Four thin wires come down the axis of a robot's wrist and plug into a round circuit board. The wrist turns up to a full turn either way, and that twist must not reach the plug. A slit rubber grommet grips the wires; it needs a 13 mm hole in sheet of about 1.6 mm, and its rim is 15 mm across. This part holds the grommet on the axis, 20 mm above the board. Three spacers with M3 threads stand ready there, evenly spaced on a 69 mm circle round the axis, inside a round room 78 mm across. Other leads rise from the board's edge and must stay reachable. Forces are a few newtons. Dry and enclosed, 1,200 a year.

A flat three-armed spider is enough, and a laser cuts it in one pass without a die. I choose 5052-H32 sheet, 1.5 mm thick, which fits the grommet's groove with a little play.

The hub is 22 mm across, so 4.5 mm of metal surrounds the 13 mm hole and the grommet's rim lies fully on it. The arms are 8 mm wide, with 2.3 mm beside each 3.4 mm screw hole. Their round ends reach 38.5 mm from the axis, half a millimetre inside the wall.

A full disc would hold the grommet as well, but it would cover the board. Between the arms, leads pass and fingers reach the plugs. The inner corners have a 2 mm radius, and tumbling takes off the burrs that could cut a wire.

CAD program (build123d, mm):

```python
"""Wire bridge. Carries the grommet that grips the wires over the tool board's plug.
Z = 0 is its face on the spacers, 20 mm above the board; Z points away from the board."""

from build123d import *

CLEAR = {2: 2.4, 2.5: 2.9, 3: 3.4, 4: 4.5, 5: 5.5, 6: 6.6, 8: 8.5}
GROMMET_HOLE = 13
TOOL_POSTS = 34.5
TOOL_POST_TURNS = (30, 150, 270)
BRIDGE = 1.5
BRIDGE_HUB = 11
BRIDGE_ARM = 8


def ear_places(z, radius=TOOL_POSTS):
    """Places on the three spacers. Their angles are counted as seen from the tool; the bridge is drawn as seen from the wrist, hence the minus."""
    return [Rot(0, 0, -turn) * Pos(radius, 0, z) for turn in TOOL_POST_TURNS]


def bridge_outline():
    with BuildSketch() as bridge:
        Circle(BRIDGE_HUB)
        with Locations(*ear_places(0, TOOL_POSTS / 2)):
            SlotCenterToCenter(TOOL_POSTS, BRIDGE_ARM)
        fillet([corner for corner in bridge.vertices() if abs(Vector(corner).length - BRIDGE_HUB) < 0.01 and abs(corner.Y) > 0.01], 2)
        with Locations(*ear_places(0)):
            Circle(CLEAR[3] / 2, mode=Mode.SUBTRACT)
        Circle(GROMMET_HOLE / 2, mode=Mode.SUBTRACT)
    return bridge.sketch


with BuildPart() as bridge:
    extrude(bridge_outline(), BRIDGE)

result = bridge.part
```
